A display rack's post comes apart into three lengths that butt end to end, each 25.4 mm outside. You have the middle one, 565 mm long. Heights are from its foot.

Foot: a 22.65 mm spigot goes 40 mm in and must stay for good. Top: the next length's 22.53 mm spigot slides 56 mm in by hand. That spigot carries a sprung button of 6.35 mm diameter, which must come out through the front at 537 mm.

Bushes of 26.2 mm bore turn on the outside, and clamped collars of 26.35 mm bore slide on it. The finish adds 0.07 mm a side. A 15 N push at the post's top, 1,130 mm above your foot, is the worst load.

The shop can't expand or reduce tube ends. One per rack, 10,000 racks a year.

Plain stock tube does most of this: S235, 25.4 mm with a 1.5 mm wall. Coated, it measures 25.54 mm and leaves 0.66 mm of play in the bushes.

The raw bore is 22.4 mm, too small and too rough for either spigot. Both ends are reamed to 22.6 mm, which makes the foot 0.05 mm tight and the top 0.07 mm free. The seats are 58 mm deep, so the sliding spigot never bottoms and the tube ends take the weight. A 0.5 mm chamfer at each mouth guides the spigots in.

The button gets a 6.8 mm hole at 537 mm. At the back of the foot, two 7 mm holes at 9 and 31 mm let the pressed spigot be plug welded, then dressed flush.

The push gives 15 x 1.13 = 17 N m at the foot, about 28 MPa in the reamed wall. Powder coating follows, with the top seat masked, and also the end of the welded spigot that sticks out of the foot: coated, it wouldn't slide into the length below.

The part in OpenSCAD (millimetres):

```openscad
// Middle pole.

$fn = 96;
eps = 0.01;

POLE_D = 25.4;
POLE_LENGTH = 565;
POLE_WALL = 1.5;
POLE_BREAK = 0.5;  // the mouths of its seats are chamfered
SEAT_D = 22.6;  // reamed in the pole's ends
SEAT_DEPTH = 58;
SPIGOT_IN = 40;
BUTTON_HOLE = 6.8;
BUTTON_DROP = 28;
POLE_HOLE = [BUTTON_HOLE, POLE_LENGTH - BUTTON_DROP, -1];  // diameter, height, side
PLUG_WELDS = [for (z = [9, SPIGOT_IN - 9]) [7, z, 1]];  // holes at the back, welded shut and dressed flush

// Stands on z = 0; each hole [d, z, side] goes through one wall, toward -y or +y.
module round_tube(d, wall, length, holes = []) {
    difference() {
        cylinder(d = d, h = length);
        translate([0, 0, -eps])
            cylinder(d = d - 2 * wall, h = length + 2 * eps);
        for (hole = holes)
            translate([0, 0, hole[1]])
                rotate([-90 * hole[2], 0, 0])
                    cylinder(d = hole[0], h = d);
    }
}

// Cutter for a seat that opens at z = 0, with its chamfered mouth.
module seat() {
    translate([0, 0, -eps]) {
        cylinder(d = SEAT_D, h = SEAT_DEPTH + eps);
        cylinder(r1 = SEAT_D / 2 + POLE_BREAK + eps, r2 = SEAT_D / 2, h = POLE_BREAK + eps);
    }
}

holes = concat([POLE_HOLE], PLUG_WELDS);

difference() {
    round_tube(POLE_D, POLE_WALL, POLE_LENGTH, holes);
    seat();
    translate([0, 0, POLE_LENGTH])
        mirror([0, 0, 1])
            seat();
}
```
